Please draw the axle for a free-running forming wheel on a glass lathe.

The wheel is graphite, 95 mm in diameter and 16 mm wide, with a 12 mm bore. It rolls on hot, turning glass with 20 N, or 95 N if the arm's motor stalls. Oil or grease would burn, so it runs dry. It must spin freely, yet not wander sideways.

The wheel sits beside the eye of an arm. That eye is 12 mm thick with a 10.1 mm hole, and standard M10 nuts, 8.4 mm high, are at hand. Tightening anything must never pinch the wheel, because graphite cracks. Worn wheels are changed by the user with spanners. We need 20 axles a year.

The wheel must stay loose while the axle is tight, so the axle is a shoulder bolt. Its journal is 11.9 mm in diameter, which gives the 12 mm bore 0.1 mm of play. It is 16.6 mm long, 0.6 mm more than the wheel. The first nut tightens against the end of the journal and cannot reach the graphite.

Behind the journal comes an M10 thread. It takes that nut, the 12 mm eye and a second nut, 28.8 mm in all, and about 9 mm stands out. A 3 mm relief, 7.7 mm in diameter, lets the first nut seat fully on the shoulder. In a stall the bending there is about 95 N × 8.3 mm, or 18 MPa. The spanner loads it far more. The 49 N m usual for an M10 bolt of class 8.8 would pull about 25 kN, or 530 MPa in the relief, and free-cutting steel can yield from about 375 MPa. So both nuts are tightened to 10 N m only, which pulls about 5 kN, or 107 MPa, and the user must be told so.

The axle is turned from 18 mm hexagon bar of free-cutting steel, so the 7 mm head needs no milling and takes a spanner. Blackening gives it some protection without paint that would burn.

CAD program (CadQuery, mm):

```python
"""Wheel axle."""

import math

import cadquery as cq

WHEEL_T = 16
WHEEL_PLAY = 0.3
AXLE_D = 12
AXLE_HEX = 18
AXLE_HEAD = 7
AXLE_THREAD = 38

RELIEF = (7.7, 3)  # thread relief: diameter, length
AXLE_SEAT = WHEEL_T + 2 * WHEEL_PLAY

axle = (
    cq.Workplane("XY")
    .polygon(6, AXLE_HEX / math.cos(math.radians(30)))
    .extrude(-AXLE_HEAD)
    .faces(">Z")
    .workplane()
    .circle((AXLE_D - 0.1) / 2)
    .extrude(AXLE_SEAT)
    .faces(">Z")
    .workplane()
    .circle(RELIEF[0] / 2)
    .extrude(RELIEF[1])
    .faces(">Z")
    .workplane()
    .circle(10 / 2)
    .extrude(AXLE_THREAD - RELIEF[1])
    .faces(">Z")
    .edges()
    .chamfer(1)
)

result = axle
```
